Background: a heavy drone lifts on two-blade propellers whose blades fold for transport. This blade is for the propellers that turn clockwise seen from above.

1. It pivots on a 10 mm bolt, 38 mm from the shaft, between two 28 mm washers whose faces are 14 mm apart; a spring presses one of them on, and gives way to a thicker root.
2. The hub beside it has a radius of 17 mm. The blade must swing 90 degrees either way.
3. The next propeller, of equal size, turns about an axis 1,440 mm away; the tips must not meet.
4. Lift is up to 120 N a blade. Speed can reach 2,820 rpm unloaded, on a full battery.
5. Disc area saves battery, so use the room.
6. Sun, grit and pesticide.
7. 400,000 a year, at a price that allows replacement as a pair.

Number and price rule out laid-up carbon, so the blade is moulded in PA6-GF30, with the tool's parting following the twist.

I take the tip to 648 mm from the pivot, which makes a 1,372 mm propeller and leaves about 65 mm to the next one. Chord peaks at 90 mm and falls to 60 mm at a square tip. Pitch falls from 19 degrees inboard to 7.5 at the tip, because the tip moves faster.

One hard case is overspeed. An estimated 0.2 kg centred 350 mm from the shaft pulls 0.2 x 0.35 x 295² = 6.1 kN. The neck's smallest section is about 130 mm², so it sees 47 MPa. The neck is only 5 mm thick, with two tapering ribs at the root. It can flex upward a little, and the outward pull then helps to carry the lift.

The other hard case is full lift, at an estimated 1,800 rpm. The pull is then 2.5 kN, or 19 MPa, and the blade rises by about 120 / 2,500 = 0.05 rad. Bending the neck that far adds some 30 MPa. Moist PA6-GF30 breaks near 100 MPa at room temperature, and sooner in hot sun, so either case leaves a factor of two at best.

The root is 14 mm thick to fill the clamp. Pockets from both faces keep its walls thin enough to mould, and the bolt's hole is 10.2 mm.

The model, in CadQuery:

```python
"""Blade cw."""

import math
import cadquery as cq

DRAFT = 1  # usual draft of moulds and dies
SIDES = (1, -1)
ROOT_R = 16
ROOT_T = 14
PIVOT_D = 10
BLADE_ROWS = [(24, 14, -14, 5, 0, 3), (44, 15, -16, 5, 3, 3), (75, 19, -28, 4.8, 12, 2.4), (125, 28, -51, 4.5, 19, 1.4), (190, 32, -58, 4.4, 17, 1), (290, 30, -53, 4.3, 13, 1),
              (400, 28, -48, 4.1, 11, 1), (520, 25, -43, 3.6, 9, 1), (648, 22, -38, 3, 7.5, 1)]  # a thin, ribbed neck
BLADE_STATIONS = 25
X = cq.Vector(1, 0, 0)
Z = cq.Vector(0, 0, 1)


def outline(points, z, inset=0.0):
    """A wire at height z round corners (x, y, radius), moved inward by inset."""
    spots = [cq.Vector(p[0], p[1], 0) for p in points]
    turn = math.copysign(1, sum(a.cross(b).z for a, b in zip(spots, spots[1:] + spots[:1])))
    corners = []
    for k, spot in enumerate(spots):
        into, away = (spot - spots[k - 1]).normalized(), (spots[(k + 1) % len(spots)] - spot).normalized()
        bend = math.atan2(into.cross(away).z, into.dot(away))
        spot = spot + Z.cross(into + away).normalized() * (turn * inset / math.cos(bend / 2))
        radius = points[k][2] - inset * turn * math.copysign(1, bend)
        lead = radius * math.tan(abs(bend) / 2)
        corners.append([spot - into * lead, spot + (away - into).normalized() * (radius / math.cos(bend / 2) - radius), spot + away * lead])
    start = corners[0][0]
    path = cq.Workplane("XY", origin=(0, 0, z)).moveTo(start.x, start.y)
    for k, (first, middle, last) in enumerate(corners):
        if k:
            path = path.lineTo(first.x, first.y)
        path = path.threePointArc((middle.x, middle.y), (last.x, last.y))
    return path.close().val()


def slope(angle):
    return math.tan(math.radians(angle))


def pad(z, points, *heights, draft=DRAFT):
    """Extrudes a sketch at height z to one height, or to one on each side; it narrows away from its plane by the draft."""
    levels = sorted((0, *heights))
    return cq.Workplane(obj=cq.Solid.makeLoft([outline(points, z + h, abs(h) * slope(draft)) for h in levels], True))


def evenly(rows, count):
    """Rows at even steps of their first size, on smooth curves that never overshoot the given ones."""
    rates = [[(v - u) / (b[0] - a[0]) for u, v in zip(a, b)] for a, b in zip(rows, rows[1:])]
    slopes = [rates[0], *([2 * p * q / (p + q) if p * q > 0 else 0 for p, q in zip(a, b)] for a, b in zip(rates, rates[1:])), rates[-1]]
    out = []
    for i in range(count):
        x = rows[0][0] + (rows[-1][0] - rows[0][0]) * i / (count - 1)
        k = sum(row[0] < x for row in rows[1:-1])
        h = rows[k + 1][0] - rows[k][0]
        t = (x - rows[k][0]) / h
        out.append([(1 + 2 * t) * (1 - t) ** 2 * a + t * (1 - t) ** 2 * h * p + t * t * (3 - 2 * t) * b + t * t * (t - 1) * h * q for a, b, p, q in zip(rows[k], rows[k + 1], slopes[k], slopes[k + 1])])
    return out


def blade_station(row):
    """The plane of one blade section: x toward the leading edge, y up."""
    return cq.Plane((row[0], 0, 0), (0, 1, slope(row[4])), X)


def camber_height(chord, share):
    return 0.2 * (chord - 28) * share * (1 - share)


def aerofoil(row):
    _, lead, trail, thick, _, tail = row
    chord = lead - trail
    shape = [(0.04, 0.45 * thick), (0.15, 0.84 * thick), (0.35, thick), (0.65, 0.65 * thick + 0.35 * tail), (1, tail)]  # share of the chord, thickness there
    skin = lambda side: [(lead - u * chord, camber_height(chord, u) + side * t / 2) for u, t in shape]
    points = [*reversed(skin(1)), (lead, 0), *skin(-1)]
    steps = [math.sqrt(u) for u, _ in shape]
    parameters = [*(1 - s for s in reversed(steps)), 1, *(1 + s for s in steps)]
    return cq.Workplane(blade_station(row)).spline(points, parameters=parameters).close().val()


def make_blade_ccw():
    blade = cq.Workplane(obj=cq.Solid.makeLoft([aerofoil(row) for row in evenly(BLADE_ROWS, BLADE_STATIONS)]))
    blade = blade.union(pad(0, [(-ROOT_R, -ROOT_R, ROOT_R - 0.5), (26, -ROOT_R, 1), (26, ROOT_R, 1), (-ROOT_R, ROOT_R, ROOT_R - 0.5)], -ROOT_T / 2, ROOT_T / 2))
    for side in SIDES:  # the root is cored out from both faces
        rib = cq.Workplane("XZ", origin=(0, -side * 6, 0)).polyline([(25, -6.5), (62, -0.7 * side), (25, 6.5)]).close().extrude(1, both=True)
        groove = (
            cq.Workplane("XZ")
            .polyline([(8.2, side * ROOT_T / 2), (13, side * ROOT_T / 2), (12.7, side * 1.8), (8.5, side * 1.8)])
            .close()
            .revolve(360, (0, 0), (0, 1))
        )
        blade = blade.union(rib).cut(groove)
        for y in SIDES:
            blade = blade.cut(pad(side * ROOT_T / 2, [(15.8, y * 1.5, 1), (23.5, y * 1.5, 1), (23.5, y * 13, 1), (9, y * 13, 1), (13.8, y * 8, 6)], -side * 5.2, draft=3))
    return blade.cut(cq.Workplane("XY").circle((PIVOT_D + 0.2) / 2).extrude(ROOT_T, both=True))


result = make_blade_ccw().mirror("XZ")
```
